Fixed to the lid of a valve's air cylinder by four M3 threads on a 38 mm square, this part carries a hood with an upright switch board, and must shift 0.3 mm each way to set the switches against a rising 8.4 mm pin. From the lid's top and the pin's axis, the hood's foot is 25 mm wide, runs from 16 mm in front to 14 behind at 12 mm height, and is screwed from below with 2.9 mm screws 12.5 mm in front and 15.5 behind, where a 6.4 mm boss juts out of its back; the 19 x 1.6 mm board passes through with its face 10 mm behind, 7.5 mm wide switches pointing forward, and a 4.2 mm cable on the lid is gripped at the front. The cylinder breathes 0.33 litre through it within 1 s, a plug pushes the hood forward with 50 N at 28.5 mm height, at up to 80 °C; yearly need 1,500.

Slot, ribs, hood seat and cable grip have to fit in one small cover, and 1,500 a year carries a mould. Glass-filled PA6 creeps less under the screws than plain nylon, so the switch setting holds better.

The cover is 47 mm square and 13 mm high, with 2.5 mm walls and a 3 mm roof. The screw holes are 3.6 mm at the foot, which gives the M3 screws 0.3 mm each way. The pin's hole is 11 mm, so 1 mm stays free after the shift.

The plug's push tips the base about its front edge. The rear screws hold it with 50 x 28.5 / 42.5 = 34 N between them.

The board stands in a 1.9 mm slot, backed by two ribs.  An arch 3.9 mm high presses the 4.2 mm cable onto the lid.

A 4.5 mm hole lets the cylinder breathe, at 330 cm³/s / 15.9 mm² = 21 m/s.

CAD program (CadQuery, mm):

```python
"""Indicator base."""

from math import radians, tan
import cadquery as cq

EDGE = 0.5  # rounding of the top edges, outside and in the hollow
DRAFT = 1
CLEAR = {3: 3.4, 6: 6.6, 8: 9}
SMALL_SCREW = 3
BASE_W, BASE_H, BASE_ROUND, BASE_WALL, BASE_ROOF = 47, 13, 4.5, 2.5, 3
BASE_PITCH, BASE_HEAD_BORE, BASE_HEAD_DEPTH = BASE_W - 2 * BASE_ROUND, 6.2, 4
BASE_CLEAR = 3.6  # the base slides on its screws to set the shut signal
BASE_HOLE, BREATHER_D, BREATHER_AT = 11, 4.5, (-18, 10.5)
HOOD_W = 25
HOOD_FRONT = -16
HOOD_BACK = 14
HOOD_SUNK = 1
BOSS_D = 6.4
BOSS_Y = -12.5
REAR_BOSS_Y = 15.5
RIB_X, RIB_T = 5, 1.5  # the ribs that back the board
BOARD_W = 19
BOARD_T = 1.6
BOARD_Y = 10
SWITCH_L = 7.5
CABLE_D, ARCH_W = 4.2, 3.6
BASE_HOLES = [(x * BASE_PITCH / 2, y * BASE_PITCH / 2) for x, y in ((1, 1), (-1, 1), (-1, -1), (1, -1))]


def base_room():
    """The hollow under the base: it leaves a post in each corner, two ribs behind the board, and an arch that clamps the cable on the lid."""
    rib_y = BOARD_Y + 1 + BASE_W / 2
    hollow = (
        cq.Sketch()
        .rect(BASE_W - 2 * BASE_WALL, BASE_W - 2 * BASE_WALL)
        .push(BASE_HOLES)
        .circle(BASE_ROUND, mode="s")
        .reset()
        .clean()
        .vertices(">X or <X or >Y or <Y")
        .fillet(1)
        .reset()
        .push([(RIB_X, rib_y), (-RIB_X, rib_y)])
        .rect(RIB_T, BASE_W, mode="s")
        .reset()
    )
    room = (
        cq.Workplane("XY")
        .placeSketch(hollow)
        .extrude(BASE_H - BASE_ROOF, taper=DRAFT)
        .faces(">Z")
        .edges()
        .fillet(EDGE)
    )
    arch = (
        cq.Workplane("XZ", origin=(0, -BASE_W / 2, 0))
        .moveTo(-ARCH_W / 2, 0)
        .lineTo(-ARCH_W / 2, CABLE_D / 2)
        .threePointArc((0, CABLE_D / 2 + ARCH_W / 2), (ARCH_W / 2, CABLE_D / 2))
        .lineTo(ARCH_W / 2, 0)
        .close()
        .extrude(-2 * BASE_WALL)
    )
    return room.union(arch)


base = (
    cq.Workplane("XY")
    .placeSketch(cq.Sketch().rect(BASE_W, BASE_W).vertices().fillet(BASE_ROUND).reset())
    .extrude(BASE_H, taper=DRAFT)
    .faces(">Z")
    .edges()
    .fillet(EDGE)
    .cut(base_room())
)

# seat for the hood
seat = (
    cq.Workplane("XY", origin=(0, 0, BASE_H - HOOD_SUNK))
    .moveTo(0, (HOOD_FRONT + HOOD_BACK) / 2)
    .rect(HOOD_W + 0.3, HOOD_BACK - HOOD_FRONT + 0.3)
    .extrude(HOOD_SUNK)
    .moveTo(0, HOOD_BACK)
    .slot2D(2 * (REAR_BOSS_Y - HOOD_BACK) + BOSS_D + 0.3, BOSS_D + 0.3, 90)
    .extrude(HOOD_SUNK)
)
base = base.cut(seat)

# ways for pin, switches and board, and the cylinder's breather
ways = (
    cq.Workplane("XY")
    .circle(BASE_HOLE / 2)
    .extrude(BASE_H)
    .moveTo(0, BOARD_Y / 2)
    .rect(SWITCH_L + 1, BOARD_Y)
    .extrude(BASE_H)
    .moveTo(0, BOARD_Y + BOARD_T / 2)
    .rect(BOARD_W + 0.4, BOARD_T + 0.3)
    .extrude(BASE_H)
    .moveTo(*BREATHER_AT)
    .circle(BREATHER_D / 2)
    .extrude(BASE_H)
    .pushPoints([(0, BOSS_Y), (0, REAR_BOSS_Y)])
    .circle(CLEAR[SMALL_SCREW] / 2)
    .extrude(BASE_H)
)
base = base.cut(ways)

for d, z, depth in ((BASE_CLEAR, 0, BASE_H), (BASE_HEAD_BORE, BASE_H - BASE_HEAD_DEPTH, BASE_HEAD_DEPTH)):
    cone = cq.Solid.makeCone(d / 2, d / 2 + depth * tan(radians(DRAFT)), depth)
    for x, y in BASE_HOLES:
        base = base.cut(cq.Workplane(obj=cone.translate(cq.Vector(x, y, z))))

result = base
```
